We need the main seal between door and body of a 280 x 400 mm box, IP66, exposed to dust, oil mist and hose water; 4,000 a year.

All positions are measured inward from the box's outline. The body offers a flat lip from 17 to 22 mm, all the way round. Its corners are welded mitres, ground flush, and must be well covered. The door's inside face stands 4.2 mm from the lip, and up to 4.8 mm where the door springs. On the door, hinge feet reach in to 12 mm, and the latch's nut comes to within 29 mm of the right side.

One latch and two hinges hold the door, so the total push must stay under 250 N. The shop has no robot to lay sealant in place. The seal stays on the door when it opens.

The push limit decides the material. The centreline is about 1,200 mm long, so a 10 mm wide seal may press with only about 20 kPa. That calls for soft polyurethane foam.

At 6.5 mm high it is squeezed 35% in the 4.2 mm gap and still 26% at 4.8 mm. It runs 15 to 25 mm in from the outline: clear of the hinge feet and the latch nut, with the crown on the flat of the lip.

With no robot to lay a bead, the foam rises in a grooved plate under a flat lid and the finished ring is bonded to the door. It has no joint to leak. The sides have 2 degrees of draft so that it leaves the groove, and the crown is rounded to 3.25 mm. Inner and outer corners share a 6 mm radius, which makes the ring wider there and covers the lip's mitres.

The model, in CadQuery:

```python
"""Gasket. The origin is the middle of the box's outline, on the door's inside face; z points to the lip."""

import cadquery as cq

WIDTH = 280
HEIGHT = 400
GASKET_W, GASKET_H, GASKET_CORNER = 10, 6.5, 6  # free sizes; soft foam, 20 kPa when squeezed by a third
GASKET_INSET = 20  # its crown lies on the flat of the lip
DRAFT = 2


def rounded_rect(side):
    return (
        cq.Sketch()
        .rect(WIDTH - 2 * GASKET_INSET + side, HEIGHT - 2 * GASKET_INSET + side)
        .vertices()
        .fillet(GASKET_CORNER)  # full corners cover the lip's mitres
        .reset()
    )


# the opening widens upwards, so the gasket narrows on both sides
opening = cq.Workplane("XY").placeSketch(rounded_rect(-GASKET_W)).extrude(GASKET_H, taper=-DRAFT)

gasket = (
    cq.Workplane("XY")
    .placeSketch(rounded_rect(GASKET_W))
    .extrude(GASKET_H, taper=DRAFT)
    .cut(opening)
    .faces(">Z")
    .edges()
    .fillet(GASKET_H / 2)
)

result = gasket
```
